This shaft carries a driven wheel of an indoor robot and brings it the torque of a belt pulley. Distances run from the bearing housing's outboard face.

- Bearings: two, 12 × 28 × 8 mm, filling 0 to 8 and 35 to 43 mm inboard. A loose sleeve 27 mm long keeps their outer rings apart. The housing ends 46 mm inboard, with a 23 mm hole there.
- A fixed plate with a 22 mm hole lies from 0 to 4 mm outboard.
- Pulley: bore 14 mm with a 5 mm keyway, from 9 to 26.5 mm outboard. Its own set screw bears on the key and holds it along the shaft.
- Wheel hub: plastic, from 38 to 60 mm outboard, bore 12 mm with a flat 4.5 mm from the centre. An M5 screw and washer hold it and should press it slightly.
- Wheel load 76 N, 52 mm outboard. Torque 3 N m at peak, with a belt pull of 87 N, 14 mm outboard.
- Axle and bearings must go into the housing as one unit and stay located both ways.
- Quantity: 2,000 a year.

The largest bending moment lies at the outer bearing's centre: 76 N × 56 mm and 87 N × 18 mm, at most 5.8 N m together, or 34 MPa in the 12 mm section. C45 steel takes that easily, and it turns well. I black it, as it runs dry indoors.

The diameters step so that everything slides on from its own end. A 16.5 mm collar, 9 mm long, stops the outer bearing, passes through the fixed plate and spaces the pulley. A groove for a 12 mm circlip lies just inboard of the inner bearing, so the bearings stay on the shaft when it is drawn out. The journals are a light press fit, 12.006 mm.

The pulley's seat has a closed key seat 16 mm long. The wheel's seat has a milled flat instead, which suits a plastic hub. The shaft ends at 59.85 mm, so the washer squeezes the hub by 0.15 mm and then bears on steel.

The part in build123d (millimetres):

```python
"""Axle."""

import math
from collections import namedtuple
from build123d import *

DRIVE_X = 108
BLOCK_LENGTH = 46
AXLE_BEARING, BEARING_SPAN = (12, 28, 8), 35  # bearing 6001
PULLEY_Z = 9
PULLEY_BORE = 14
COLLAR_D, WHEEL_SEAT, WHEEL_FLAT, CLIP_GROOVE = 16.5, 12, 4.5, 11.5
AXLE_END = 59.85  # the wheel's washer squeezes the hub by 0.15, then bears on steel
AXLE_KEY_W = 5
AXLE_KEY_LENGTH = 16
AXLE_KEY_FLOOR = 4
AXLE_KEY_Z = 18
WHEEL_X = 146
PITCH = {2: 0.4, 3: 0.5, 4: 0.7, 5: 0.8, 6: 1, 8: 1.25, 16: 1.5}
TAP_DRILL = {2: 1.6, 3: 2.5, 4: 3.3, 5: 4.2, 6: 5, 8: 6.8, 16: 14.5}
CENTRE = [(0, 0)]
UP = (0, 0, 1)
DOWN = (0, 0, -1)
BACK = (0, 1, 0)
CUT = Mode.SUBTRACT


def tan(degrees):
    return math.tan(math.radians(degrees))


def rounded(corners, radius=0):
    """A sketch through corners (x, y) or (x, y, radius)."""
    radii = [c[2] if len(c) > 2 else radius for c in corners]
    points = [Vector(*c[:2]) for c in corners]
    arcs = []
    for before, p, after, r in zip(points[-1:] + points, points, points[1:] + points[:1], radii):
        a, b = (before - p).normalized(), (after - p).normalized()
        half = math.acos(a.dot(b)) / 2
        arcs.append((p + a * r / math.tan(half), p + (a + b).normalized() * (r / math.sin(half) - r), p + b * r / math.tan(half)))
    edges = []
    for arc, following, r in zip(arcs, arcs[1:] + arcs[:1], radii):
        if r:
            edges.append(Edge.make_three_point_arc(*arc))
        if (following[0] - arc[2]).length > 1e-6:
            edges.append(Edge.make_line(arc[2], following[0]))
    face = Face(Wire(edges))
    return face if face.normal_at().Z > 0 else -face


def post(d, z0, z1, places=CENTRE, draft=0, mode=Mode.ADD, on=Plane.XY):
    """Rounds that are d across at z0 and narrow by the draft toward z1."""
    length = abs(z1 - z0)
    planes = [Plane(on.from_local_coords((x, y, z0)), x_dir=on.x_dir, z_dir=on.z_dir * (z1 - z0)) for x, y in places]
    add([Solid.make_cone(d / 2, d / 2 - length * tan(draft), length, p) if draft else Solid.make_cylinder(d / 2, length, p) for p in planes], mode=mode)


def hole(d, z0, z1, places=CENTRE, draft=0, on=Plane.XY):
    post(d, z0, z1, places, draft, CUT, on)


def slab(x0, x1, y0, y1, z0, z1, mode=Mode.ADD):
    add(Solid.make_box(abs(x1 - x0), abs(y1 - y0), abs(z1 - z0), Plane((min(x0, x1), min(y0, y1), min(z0, z1)))), mode=mode)


def turned(profile, mode=Mode.ADD):
    """Revolves corners (radius, z) or (radius, z, fillet) about z."""
    revolve(Plane.XZ.location * rounded(profile), Axis.Z, mode=mode)


Bore = namedtuple("Bore", "at along d depth tap thread sink ream", defaults=(0, 0, 0, 0))


def tapped(m, at, along, depth, through=False):
    """A metric thread; a blind one is drilled three pitches deeper."""
    return Bore(at, along, TAP_DRILL[m], depth if through else round(depth + 3 * PITCH[m], 1), m, depth)


def drilled(bores):
    for b in bores:
        on = Plane(b.at, z_dir=b.along)
        hole(b.ream or b.d, 0, b.depth, on=on)
        if b.tap:
            hole(b.tap, 0, b.thread, on=on)
        if b.sink:
            hole(b.sink, 0, (b.sink - b.d) / 2, draft=45, on=on)


BLOCK_SEAT = BEARING_SPAN + AXLE_BEARING[2]
WHEEL_Z = WHEEL_X - DRIVE_X
JOURNAL_R, PULLEY_SEAT_R, WHEEL_SEAT_R = AXLE_BEARING[0] / 2 + 0.003, PULLEY_BORE / 2 - 0.01, WHEEL_SEAT / 2 - 0.01  # k5 for the bearings, f7 for the hubs
AXLE_INBOARD = [(JOURNAL_R - 0.5, -BLOCK_LENGTH), (JOURNAL_R, -BLOCK_LENGTH + 0.5), (JOURNAL_R, 0), (COLLAR_D / 2, 0)]
AXLE_OUTBOARD = [(COLLAR_D / 2, PULLEY_Z), (PULLEY_SEAT_R, PULLEY_Z), (PULLEY_SEAT_R, WHEEL_Z - 0.3), (PULLEY_SEAT_R - 0.3, WHEEL_Z), (WHEEL_SEAT_R, WHEEL_Z),
                 (WHEEL_SEAT_R, AXLE_END - 0.5), (WHEEL_SEAT_R - 0.5, AXLE_END)]
KEY_SEAT = Plane((0, AXLE_KEY_FLOOR, AXLE_KEY_Z), x_dir=UP, z_dir=BACK)
AXLE_THREAD, CLIP_GROOVE_W = tapped(5, (0, 0, AXLE_END), DOWN, 12), 1.1

with BuildPart() as axle:
    turned([(0, -BLOCK_LENGTH), *AXLE_INBOARD, *AXLE_OUTBOARD, (0, AXLE_END)])
    turned([(CLIP_GROOVE / 2, -BLOCK_SEAT), (CLIP_GROOVE / 2, -BLOCK_SEAT - CLIP_GROOVE_W), (9, -BLOCK_SEAT - CLIP_GROOVE_W), (9, -BLOCK_SEAT)], CUT)  # DIN 471
    slab(-9, 9, WHEEL_FLAT, 9, WHEEL_Z, AXLE_END, CUT)
    with BuildSketch(KEY_SEAT):
        SlotOverall(AXLE_KEY_LENGTH, AXLE_KEY_W)
    extrude(amount=AXLE_KEY_W, mode=CUT)
    drilled([AXLE_THREAD])

result = axle.part
```
